Two 30 mm guide bars lie crosswise between the side plates of the front axle carriage. The plates are 10 mm thick, with inner faces 226 mm from the middle plane. The left plate has 30 mm holes through which the bars are pushed in. The right one has only screw holes, so there the bar ends at the inner face and needs a seat.

Design one seat for all four bar ends, 600 a year. Each takes up to 9 kN across the bar.

It is also the stop for the sideways travel. At 50 mm from centre it must meet a fixed lug, whose face is 166 mm from the middle plane, with up to 8 kN. The lug reaches at least 31 mm from the bar's axis. Its hole has a 0.5 mm chamfer and holds a bush of 34 mm outside diameter, which must not take the blow alone.

The travel fixes the length. The stop face must stand at 166 + 50 = 216 mm and the plate is at 226, so the boss is 10 mm long.

It is a ring turned from S355 and welded to the plate's inner face. Bores that were finished first would not line up after welding, so all are reamed in line afterwards to 30 mm.

On the right the boss carries the bar alone. Its 0.5 mm chamfer at the stop face and the 1 mm chamfer on the bar's end leave 8.5 mm of contact, so 9 kN gives 9,000 / (30 x 8.5) = 35 MPa.

The 44 mm outside reaches past the 34 mm bush, so a ring of about 490 mm2 lands on the lug itself. The full 8 kN is then 16 MPa, even if one boss touches first.

The model, in OpenSCAD:

```openscad
// Bar boss. z = 0 is the stop face, 216 mm from the middle plane; z runs outward to the plate.

$fn = 96;

guide_d = 30;
bar_boss = [44, 10];

stock = 0;  // the bore as reamed; the ring is turned with stock left here, on the radius, for reaming after welding

// Half section (r, z) of a sleeve with a lead chamfer on every edge.
module sleeve_profile(outer, bore, length, lead = 0.5, stock = 0) {
    r = outer / 2;
    b = bore / 2;
    polygon([
        [b + lead, 0],
        [r - lead, 0],
        [r, lead],
        [r, length - lead],
        [r - lead, length],
        [b + lead, length],
        [b - stock, length - lead - stock],
        [b - stock, lead + stock]
    ]);
}

rotate_extrude()
    sleeve_profile(bar_boss[0], guide_d, bar_boss[1], stock = stock);
```
